- This arm turns a motor's rotation into the swing of two parallel links in a small delta robot.
- Datum: the shaft's axis, y along it; y 0 lies midway between the links.
- Shaft: 5 mm, with two flats 3 mm apart from y -1.9 to its end at y 4.1. Torque up to 0.048 N m.
- Links: their cups fit 10 mm balls, centred 39.5 mm from the shaft at y -30 and +30. They come on from outside, push inward with 1.2 N each, and add up to 0.4 N sideways. They swing 37° each way.
- Behind y -5.9 lies the motor's 28 mm can, its axis 8 mm inward of the shaft. A fixed plate ends at y -1.1. At the shaft's height it stays 9 mm inward of the shaft, but it has two round pads of 5.5 mm radius, centred 8 mm inward and 17.5 mm above and below the shaft. The arm swings between them, from 73° above level to 75° below.
- A switch roller needs a flat top face, 4.8 mm above the shaft's axis.
- The motor lifts this part, so grams count. It runs at up to 65 °C.
- 60 a year, used indoors.

Low weight and two ball joints in one piece point to printed ABS. It also stands the motor's 65 °C, at which PLA would soften. The arm is 9.6 mm thick, which puts its top face where the roller needs it.

The hub is 8 mm wide, from y -1.9 to 6.1. It starts at the shoulder of the shaft's flats, which sets its position and keeps it clear of the can. From there the arm widens to a 48 mm bar that carries the balls.

It prints flat on its top face. Layers then run through the 4.6 mm necks, and each ball starts on a flat 2.8 mm across. At the neck's root, 0.4 N x 5.2 mm / 9.6 mm³ gives only 0.2 MPa.

The bore has flats and 0.1 mm of play for a push fit. A set screw in a threaded insert, from below, presses the shaft against the upper flat.

Beyond the solid hub are closed cells with 1.8 mm walls, 0.9 mm skins and four ribs. Behind each neck, 3 mm stays solid.

CAD program (CadQuery, mm):

```python
"""Upper arm."""

import cadquery as cq

ARM_L = 39.5
BALL_SPAN = 60
INSERT_D = 4
LEAD_IN = 0.4  # chamfer of mouths, and of edges that lie on the printer's bed
SHAFT_D = 5
SHAFT_L = 10
FLATS = 3
FLATS_L = 6
WING_Y = -6.5
SEAT_DEPTH = 0.6
MOTOR_Y = WING_Y + SEAT_DEPTH
WALL = 0.9
PLATE_T = 9.6
BALL_D, NECK_D, NECK_ROOT = 10, 4.6, 0.8
END_HALF, END_OUT, END_IN, END_CORNER = 24, 4.5, 5, 3  # the bar that carries a pair of balls
HUB_W, HUB_BACK = 8, 4.5
HUB_Y = MOTOR_Y + SHAFT_L - FLATS_L  # the hub stops on the shoulder of the shaft's flats, to one side of the balls' middle
HUB_PLAY = 0.1  # a thumb-push fit; the set screw takes it up and seats the shaft on the bore's upper flat
SET_SCREW_Y = HUB_Y + HUB_W / 2
FLANK_START = 7
ARM_WALL, ARM_SKIN, ARM_RIB_PITCH, ARM_RIBS = 1.8, 0.9, 8, 4  # round an arm's closed cells
NECK_BLOCK = 3  # solid behind each neck


def ball_pair():
    """Two balls on their necks along y, each with a small flat on which it starts from the bed."""
    neck = (
        cq.Workplane("XY")
        .moveTo(0, BALL_SPAN / 2)
        .lineTo(NECK_D / 2, BALL_SPAN / 2)
        .lineTo(NECK_D / 2, END_HALF + NECK_ROOT)
        .tangentArcPoint((NECK_D / 2 + NECK_ROOT, END_HALF), relative=False)
        .lineTo(NECK_D / 2 + NECK_ROOT, 0)
        .lineTo(0, 0)
        .close()
        .revolve(360, (0, 0), (0, 1))
    )
    ball = cq.Workplane("XY").sphere(BALL_D / 2).translate((0, BALL_SPAN / 2, 0))
    return (
        neck.union(ball)
        .mirror("XZ", union=True)
        .intersect(cq.Workplane("XY").box(2 * BALL_D, 2 * BALL_SPAN, PLATE_T))
    )


tip, heel, balls = ARM_L + END_OUT, ARM_L - END_IN, ball_pair()

plan = cq.Workplane("XY", origin=(0, 0, -PLATE_T / 2))
for hub, end in ((HUB_Y, -END_HALF), (HUB_Y + HUB_W, END_HALF)):
    plan = (
        plan.moveTo(-HUB_BACK, hub)
        .lineTo(FLANK_START, hub)
        .tangentArcPoint((heel, end), relative=False)
        .lineTo(tip, end)
    )
plate = (
    plan.moveTo(tip, -END_HALF)
    .lineTo(tip, END_HALF)
    .moveTo(-HUB_BACK, HUB_Y)
    .lineTo(-HUB_BACK, HUB_Y + HUB_W)
    .wire()
    .extrude(PLATE_T)
    .edges("|Z")
    .filter(lambda e: e.Center().x > ARM_L / 2)
    .fillet(END_CORNER)
)

# closed cells; the hub stays solid
hub_block = cq.Workplane("XY").box(ARM_L, BALL_SPAN, PLATE_T).translate((FLANK_START - ARM_L / 2, 0, 0))
ribs = (
    cq.Workplane("XY", origin=(ARM_L, HUB_Y + HUB_W / 2, 0))
    .rarray(1, ARM_RIB_PITCH, 1, ARM_RIBS)
    .box(2 * ARM_L, WALL, PLATE_T)
)
neck_blocks = (
    cq.Workplane("XY", origin=(ARM_L, 0, 0))
    .rarray(1, 2 * END_HALF, 1, 2)
    .box(2 * END_IN + 2 * END_CORNER, 2 * NECK_BLOCK, PLATE_T)
)
cells = (
    plate.faces(">Z")
    .wires()
    .toPending()
    .offset2D(-ARM_WALL)
    .extrude(-(PLATE_T - 2 * ARM_SKIN), combine=False)
    .translate((0, 0, -ARM_SKIN))
    .cut(hub_block)
    .cut(ribs)
    .cut(neck_blocks)
)

# for the 28BYJ-48's flatted shaft
bore = (
    cq.Workplane("XZ", origin=(0, HUB_W, 0))
    .circle((SHAFT_D + HUB_PLAY) / 2)
    .extrude(2 * HUB_W)
    .intersect(
        cq.Workplane("XY")
        .box(2 * SHAFT_D, 4 * HUB_W, FLATS + HUB_PLAY)
        .translate((0, 0, -HUB_PLAY / 2))
    )
)

arm = (
    plate.faces("|Z")
    .edges()
    .chamfer(LEAD_IN)
    .union(balls.translate((ARM_L, 0, 0)))
    .cut(cells)
    .cut(bore)
    .edges(cq.selectors.BoxSelector((-FLATS, HUB_Y - 0.1, -FLATS), (FLATS, HUB_Y + 0.1, FLATS)))
    .chamfer(LEAD_IN)
    .copyWorkplane(cq.Workplane("YX", origin=(0, SET_SCREW_Y, -PLATE_T / 2)))
    .cskHole(INSERT_D, INSERT_D + 2 * LEAD_IN, 90, PLATE_T / 2)  # for the set screw's insert
)

result = arm
```
